- In a cleanroom air shower, a blower stands under a steel shelf. This part leads its air up through the shelf.
- Datum: the shelf's underside, at the middle of its 100 x 130 mm opening.
- The blower's flat outlet flange lies 44 mm below, on the same axis. Its air slots lie within 100 x 130 mm.
- A sponge collar is glued on the flange: 132 x 162 mm outside, 104 x 134 mm inside, 10 mm thick. It must be squeezed to 7.5 mm.
- The blower stands on rubber mounts. For service it slides in and out sideways, with the collar on it.
- Air: 573 m³/h at up to 625 Pa, without leaks at the shelf.
- The nearest wall is at least 90 mm from the axis, in the direction of the 130 mm side.
- Air at 5 to 35 °C. 600 pieces a year.

The gap is 44 mm and the squeezed collar fills 7.5, so the part is a tray 36.5 mm deep. Its rim is welded to the shelf and its flat floor faces the blower.

- **Floor:** 142 x 172 mm outside. The bends take 3.5 mm a side, which leaves a flat of 135 x 165 for the 132 x 162 collar.
- **Edges:** the rounded bends let the sponge slide in under the tray. A cut edge there would catch it. The opening has such an edge: the collar's leading side rises into the opening and catches on its far side, and the same happens on the way out. So a thin plastic slip sheet, at least 132 mm wide, must lie between collar and tray whenever the blower slides, and is drawn out once the blower is seated.
- **Opening:** 100 x 130 mm, in line with the flange's slots and the shelf's opening, so the floor covers neither.
- **Sheet:** 1.5 mm stainless 304. The air presses on the ledge round the opening with (139 x 169 − 100 x 130) mm² x 625 Pa = 6.6 N, which is little.

Laser cutting and four open bends need no tool of their own. Above the bends the corners close to a 0.2 mm gap. At the floor, where the bends end, each corner as drawn keeps an open notch 3.5 mm square. The collar doesn't cover it, so air would leak there. Gaps and notches must be welded shut with filler, and ground smooth so that nothing stands below the floor.

The part in FreeCAD (millimetres):

```python
"""Outlet spigot. A tray under the shelf that reaches down to the blower.

The origin is the middle of the floor's underside, 36.5 below the shelf's underside; z runs up, x along the opening's 100 mm side.
"""

import math

import FreeCAD as App
import Part
from FreeCAD import Vector

PAN_R = 2
CORNER_GAP = 0.2
T = 1
PLENUM_Z = 1088
PLENUM_H = 926
SHELF_LOW = PLENUM_Z - PLENUM_H / 2
BLOWER_Z = 320
SCROLL_W = 130
SCROLL_T = 1.5
OUTLET_H, OUTLET_L, OUTLET_RIM = 260, 100, 18
COLLAR_GAP = 7.5
SPIGOT_H = SHELF_LOW - T - BLOWER_Z - OUTLET_H - COLLAR_GAP


def folded(run, reach, t, r):
    """A quarter bend along x, from the floor up to a wall whose outside is at y = reach; r is the inside radius."""
    bend = r + t
    x, y = -run / 2, reach - bend
    c = math.sqrt(0.5)
    outer = Part.Arc(Vector(x, y, 0), Vector(x, y + bend * c, bend - bend * c), Vector(x, reach, bend))
    inner = Part.Arc(Vector(x, reach - t, bend), Vector(x, y + r * c, bend - r * c), Vector(x, y, t))
    section = Part.Wire([
        outer.toShape(),
        Part.makeLine(Vector(x, reach, bend), Vector(x, reach - t, bend)),
        inner.toShape(),
        Part.makeLine(Vector(x, y, t), Vector(x, y, 0)),
    ])
    return Part.Face(section).extrude(Vector(run, 0, 0))


def pan(length, width, depth, t, r=PAN_R, gap=CORNER_GAP):
    """A floor on z = 0 with four walls folded up. In a closed corner one wall laps the other's edge."""
    bend = r + t
    floor = Part.makeBox(length - 2 * bend, width - 2 * bend, t, Vector(bend - length / 2, bend - width / 2, 0))
    walls = []
    for turn, run, reach in ((0, length, width / 2), (90, width, length / 2)):
        lapped = run < 2 * reach
        wall_run = run - (2 * (t + gap) if lapped else 0)
        wall = Part.makeBox(wall_run, t, depth - bend, Vector(-wall_run / 2, reach - t, bend))
        wall = wall.fuse(folded(run - 2 * bend, reach, t, r))
        for angle in (turn, turn + 180):
            walls.append(wall.rotated(Vector(0, 0, 0), Vector(0, 0, 1), angle))
    return floor.multiFuse(walls).removeSplitter()


part = pan(OUTLET_L + 2 * OUTLET_RIM + 6, SCROLL_W + 2 * OUTLET_RIM + 6, SPIGOT_H, SCROLL_T)
outlet = Part.makeBox(OUTLET_L, SCROLL_W, SCROLL_T, Vector(-OUTLET_L / 2, -SCROLL_W / 2, 0))
outlet = outlet.makeFillet(3, [e for e in outlet.Edges if abs(e.CenterOfMass.z - SCROLL_T / 2) < 1e-6])

result = part.cut(outlet)
Part.show(result)
```
